Brake blocks wear, and the rider should be able to take up the slack by hand. Please design the piece that does this at the brake's arm, where the cable's housing ends.

Datum is the top of a lug on the aluminium arm; plus is up, toward the cable. The lug is 9 mm high and tapped M6 x 1 right through, and a 3 mm high M6 locknut lies on top. The housing is 4.8 mm in diameter and comes down from above; it must sit square and not slip out. The 1.6 mm wire runs on through the middle and leaves below the lug. The housing must be able to rise 5 mm from its first position.

In a hard stop the housing pushes down with 1,000 N. The piece is wet in rain. Two brakes on each bicycle need 4,000 a year.

It is a hollow screw with a seat for the housing on top. Every surface is round about one axis, so it is turned from 11SMnPb30, which cuts cleanly at this number, then threaded, knurled, drilled and plated.

The M6 shank reaches 12 mm below the lug's top. Raised by 6 mm, it still reaches 6 mm into the lug, so the 5 mm asked for is there. A 13 mm flange gives the fingers a hold and stands 3 mm above the locknut.

Above it, an 8 mm barrel has a flat-bottomed seat, 5.1 mm wide and 7 mm deep, which keeps the housing upright. The wire's 2.2 mm hole is 23 mm long, about ten diameters, so it is drilled from both ends.

At the thread's root the ring left round the hole has 14 mm². The hard stop puts 1,000 / 14 = 71 MPa on it.

The model, in FreeCAD:

```python
"""Adjuster."""

import FreeCAD as App
import Part
from FreeCAD import Vector

# Shaft with chamfered lower end
tip = Part.makeCone(2.4, 3, 0.6, Vector(0, 0, -12))
shaft = Part.makeCylinder(3, 17.4, Vector(0, 0, -11.4))

# Flange and head
flange = Part.makeCylinder(6.5, 3, Vector(0, 0, 6))
head = Part.makeCylinder(4, 9, Vector(0, 0, 9))

body = tip.multiFuse([shaft, flange, head])

# Counterbored through hole
hole = Part.makeCylinder(2.2 / 2, 32, Vector(0, 0, -13))
counterbore = Part.makeCylinder(5.1 / 2, 8, Vector(0, 0, 18 - 7))

result = body.cut(hole).cut(counterbore).removeSplitter()
Part.show(result)
```
